Sliding jaw of a pneumatic gripper. Datum: gripper axis y 0, mid-height of the guide z 0, jaw closed; mm.
- Guide: T-slot 24 wide, 10 high, 18.4 wide above; the body ends at y 24.75. Travel is 4 outward.
- Drive: a wedge plate 10 thick on the axis, reaching y 12.7 at the guide's floor, works a hardened pin 4 x 20 at y 6, z 0.
- An opposing jaw shares the slot. Its neck is 18 wide from y -1 outward; its flank on the +x side starts at y -13. On the -x side, from x -9.2 outward, its horn reaches past the axis to y 11.
- Finger on top at z 12.5: a groove for an 18 wide neck, a cross groove 4.03 wide and 1.5 deep at y 12.5, M4 screws at x ±5, y 19.
- Loads: 109 N inward and up to 343 N outward, 40 above the datum; 625 N upward.
- Chips, coolant, grease. 400 a year.

The bar load acts 40 mm above the guide, so tilting governs. The main runner carries a horn 11 mm past the axis, in the lane beside the opposing jaw's neck. That makes the guide 35.5 mm long. With 0.06 mm of play the bar can lean 0.06 × 40/35.5 = 0.07 mm; without the horn it would lean 0.10 mm.

The runners are 9.94 mm high. I grind the sole from their tops to ±0.01 mm, since this height sets the play. Two bearing edges are broken so that they don't dig in.

A fork 10.4 mm wide straddles the wedge, and the pin is pressed across it. On top, a tenon 4 mm wide takes the clamping force from the finger, so the two M4 screws don't work in shear.

Pre-hardened 42CrMo4, milled on four sides and blackened, carries the lift on narrow runners.

CAD program (build123d, mm):

```python
"""Jaw."""

from build123d import *

PITCH = {2.5: 0.45, 3: 0.5, 4: 0.7, 5: 0.8, 8: 1.25, 10: 1.5}  # ISO 261
TAP_DRILL = {2.5: 2.05, 3: 2.5, 4: 3.3, 5: 4.2, 8: 6.8, 10: 8.5}
DOWEL_D = 4
DOWEL_TIGHT = DOWEL_D - 0.02
BREAK = 0.4
HALF_L = 200
LOWER_T, POST_GAP, UPPER_T, RIB_H = 15, 82, 15, 12  # heights
Z_UNDER = LOWER_T + POST_GAP
Z_DECK = Z_UNDER + UPPER_T
Z_SEAT = Z_DECK + RIB_H
LEDGE_T = 5
RAIL_H = 15.5
LIP_DROP = 0.5
Z_LEDGE = Z_SEAT + LEDGE_T
Z_BAR = Z_LEDGE - LIP_DROP
Z_RAIL = Z_BAR - RAIL_H
FINGER_BASE_T = 8
FINGER_GROOVE = 1.5
KEY_Y, KEY_W, KEY_H = 12.5, 4, 1.3  # a tenon across the jaw places the finger in the clamping direction
GRIP_STROKE = 12
WEDGE_Z = 60
CAM_LOW = 7
JAW_PIN_Y = 6
JAW_Z = WEDGE_Z + CAM_LOW + GRIP_STROKE
WAY_W = 24
WAY_H = 10
WAY_NECK = 18.4
WAY_PLAY = 0.06
JAW_IN, JAW_OUT, JAW_NECK, FORK_W, FORK_END = 1, 24.5, 18, 10.4, 13.5
HORN_L = 11  # one runner of a jaw reaches so far past the middle, beside the other jaw
RUNNER_H = WAY_H - WAY_PLAY
JAW_TOP = Z_RAIL - FINGER_BASE_T + FINGER_GROOVE - LOWER_T - JAW_Z
JAW_SCREW, JAW_THREAD = (5, 19), 7
UP, DOWN = (0, 0, 1), (0, 0, -1)
BOTH = (-1, 1)
BASE = (Align.CENTER, Align.CENTER, Align.MIN)


def drilled(points, into, d, depth, lead=0):
    """Holes that start at the points and run along `into`, with a 45 degree lead-in."""
    with Locations(*[Plane(p, z_dir=into) for p in points]):
        Cylinder(d / 2, depth, align=BASE, mode=Mode.SUBTRACT)
        if lead:
            Cone(d / 2 + lead, d / 2, lead, align=BASE, mode=Mode.SUBTRACT)


def pilot_depth(size, depth):
    return depth + 2 * PITCH[size]


def tapped(points, into, size, depth):
    """Blind threads over a deeper pilot hole."""
    drilled(points, into, size, depth)
    drilled(points, into, TAP_DRILL[size], pilot_depth(size, depth))


def rounded(corners):
    """A polygon from (x, y, radius) corners."""
    with BuildSketch() as sketch:
        with BuildLine():
            Polyline(*[c[:2] for c in corners], close=True)
        make_face()
        for x, y, radius in corners:
            if radius:
                fillet(sketch.vertices().sort_by_distance((x, y, 0))[0], radius)
    face = sketch.sketch.face()
    return face if face.normal_at().Z > 0 else -face


def oblong(x0, x1, y0, y1, radius=0):
    return rounded([(x0, y0, radius), (x1, y0, radius), (x1, y1, radius), (x0, y1, radius)])


def prism(face, z0, z1, mode=Mode.ADD):
    extrude(Pos(0, 0, z0) * face, z1 - z0, dir=UP, mode=mode)


def block(x0, x1, y0, y1, z0, z1, mode=Mode.ADD):
    prism(oblong(x0, x1, y0, y1), z0, z1, mode)


def bevel(plane, u, v, along_u, along_v, half=HALF_L):
    """Takes a 45 degree strip off the straight edge that passes through (u, v) of the plane."""
    extrude(plane * rounded([(u, v, 0), (u + along_u, v, 0), (u, v + along_v, 0)]), half, both=True, mode=Mode.SUBTRACT)


def rim(part, z):
    """The outer edges of the faces that lie at height z."""
    faces = part.faces().filter_by(Plane.XY).filter_by_position(Axis.Z, z - 0.01, z + 0.01)
    return [edge for face in faces for edge in face.outer_wire().edges()]


RUNNER_IN = HORN_L + 2 * JAW_IN

half, high, neck = (WAY_W - WAY_PLAY) / 2, RUNNER_H / 2, JAW_NECK / 2
with BuildPart() as jaw:
    block(-neck, neck, JAW_IN, JAW_OUT, -high, JAW_TOP)
    block(-neck, neck, KEY_Y - KEY_W / 2, KEY_Y + KEY_W / 2, JAW_TOP, JAW_TOP + KEY_H)
    chamfer(rim(jaw, JAW_TOP + KEY_H), BREAK)
    block(-half, -neck, RUNNER_IN, JAW_OUT, -high, high)
    block(neck, half, JAW_IN, JAW_OUT, -high, high)
    block(WAY_NECK / 2, half, -HORN_L, JAW_IN, -high, high)
    bevel(Plane.YZ, -HORN_L, high, BREAK, -BREAK)  # the two edges that bear when the jaw is loaded
    bevel(Plane.YZ, JAW_OUT, -high, -BREAK, BREAK)
    block(-FORK_W / 2, FORK_W / 2, 0, FORK_END, -high, JAW_TOP + KEY_H, Mode.SUBTRACT)
    drilled([(half, JAW_PIN_Y, 0)], (-1, 0, 0), DOWEL_TIGHT, WAY_W, BREAK)
    tapped([(i * JAW_SCREW[0], JAW_SCREW[1], JAW_TOP) for i in BOTH], DOWN, 4, JAW_THREAD)

result = jaw.part
```
